In a rotary table, a worm must run true in its housing and also move out of its wheel so that the table spins free. This part carries the worm's shaft and makes that move. Distances run from the housing's outer boss face; 600 a year.

- Housing bore: 30 mm, 73 mm deep, parallel to the worm. Its axis is as far from the wheel's axis as the worm's in mesh; its offset across that line is free.
- Worm journal: 14.96 mm. Its thrust washers bear on this part 62 mm inside and 20 mm outside.
- The worm must retreat at least 2.3 mm.
- M6 screws in the housing: a cone-point lock 16 mm inside, from the front; a stop 40 mm inside, from the back, 8 mm off the bore's axis toward the wheel.
- An oiler feeds from the front, 26 mm inside.
- A ring, bore 32 mm, clamps on 10 to 20 mm outside and turns the part.
- Thrust: 222 N either way, 560 N at worst.

An eccentric gives the retreat with one turning part. The body is 3 mm off the shaft bore, and a 61° turn moves the worm out by 3 × sin 61° = 2.6 mm.

C45 is turned in two settings. The 15 mm bore, 44 mm flange and 31.96 mm nose share one axis; the 29.96 mm body and its groove share the other. The body's thin side keeps a 4.5 mm wall, or 2.5 mm under the groove.

The lock groove has a 45° flank. The cone point pushes on it and draws the flange against the boss, so thrust has a firm seat.

A notch 6.5 mm wide, cut on the thick side with its floor 9 mm from the body's axis, meets the stop screw at both ends of the swing and leaves 4.5 mm to the bore. A 3 mm hole through the thin side brings oil to the journal. Satin chrome protects the exposed flange.

The part in CadQuery (millimetres):

```python
"""Eccentric sleeve, as it stands in mesh.

z runs outward along the shaft bore's axis, with the housing's outer boss face at z = 90; x points to the front, y toward the wheel.
"""

import math
import cadquery as cq

PLAY = 0.04  # running fits, taken off the shaft
EDGE = 0.5  # broken edges
BOSS_X = 90
OILER_X = 64
LOCK_X = 74
OIL_WAY = 3
THROW = 3  # of the eccentric sleeve
WORM_SHOULDER = 26
JOURNAL_D = 15
WASHER_T = 2
SLEEVE_D, SLEEVE_X, NOSE_D = 30, WORM_SHOULDER + WASHER_T, 32
NOTCH_X = 50
NOTCH_W = 6.5
NOTCH_FLOOR = 9
LOCK_DEEP, LOCK_W, LOCK_RELIEF = 2, 3.15, 0.2  # groove for the lock screw, whose cone draws the sleeve's flange onto the boss
LOCK_POINT, LOCK_IN = 1.5, 1.5  # the flat of the cone point, ISO 4027, and how far it stands in the groove
NECK_D = 44
FLANGE_X = 100
DRUM_X = 110


def chamfered(corners):
    """Corners (r, z) or (r, z, chamfer) as plain points."""
    points = []
    for n, (r, z, *size) in enumerate(corners):
        for other in (corners[n - 1], corners[(n + 1) % len(corners)]) if size else ():
            share = size[0] / math.dist((r, z), other[:2])
            points.append((r + (other[0] - r) * share, z + (other[1] - z) * share))
        if not size:
            points.append((r, z))
    return points


def turned(corners):
    return cq.Workplane("XZ").polyline(chamfered(corners)).close().revolve(360, (0, 0, 0), (0, 1, 0))


SLEEVE_HEAD = [(0, BOSS_X), (NECK_D / 2, BOSS_X), (NECK_D / 2, FLANGE_X, EDGE), ((NOSE_D - PLAY) / 2, FLANGE_X), ((NOSE_D - PLAY) / 2, DRUM_X, EDGE), (0, DRUM_X)]
SLEEVE_R = (SLEEVE_D - PLAY) / 2
SLEEVE_BODY = [(0, SLEEVE_X), (SLEEVE_R, SLEEVE_X, 1), (SLEEVE_R, BOSS_X), (0, BOSS_X)]
LOCK_FOOT = LOCK_X - LOCK_POINT / 2 + LOCK_DEEP - LOCK_IN  # of the groove's 45 degree flank; a relief keeps its burr off the bore
LOCK_GROOVE = [(SLEEVE_R, LOCK_FOOT + LOCK_W), (SLEEVE_R - LOCK_DEEP, LOCK_FOOT + LOCK_W), (SLEEVE_R - LOCK_DEEP, LOCK_FOOT),
               (SLEEVE_R - LOCK_RELIEF, LOCK_FOOT - LOCK_DEEP + LOCK_RELIEF), (SLEEVE_R - LOCK_RELIEF, LOCK_FOOT - LOCK_W), (SLEEVE_R, LOCK_FOOT - LOCK_W)]

notch = (
    cq.Workplane("XY")
    .box(SLEEVE_D, SLEEVE_D, NOTCH_W, centered=(False, True, True))
    .translate((-THROW - NOTCH_FLOOR - SLEEVE_D, 0, NOTCH_X))
)
oil_hole = cq.Workplane("YZ", origin=(0, 0, OILER_X)).circle(OIL_WAY / 2).extrude(SLEEVE_D)

result = (
    turned(SLEEVE_HEAD)
    .union(turned(SLEEVE_BODY).translate((-THROW, 0, 0)))
    .cut(turned(LOCK_GROOVE).translate((-THROW, 0, 0)))
    .cut(cq.Workplane("XY").circle(JOURNAL_D / 2).extrude(DRUM_X))
    .cut(notch)
    .cut(oil_hole)
)
```
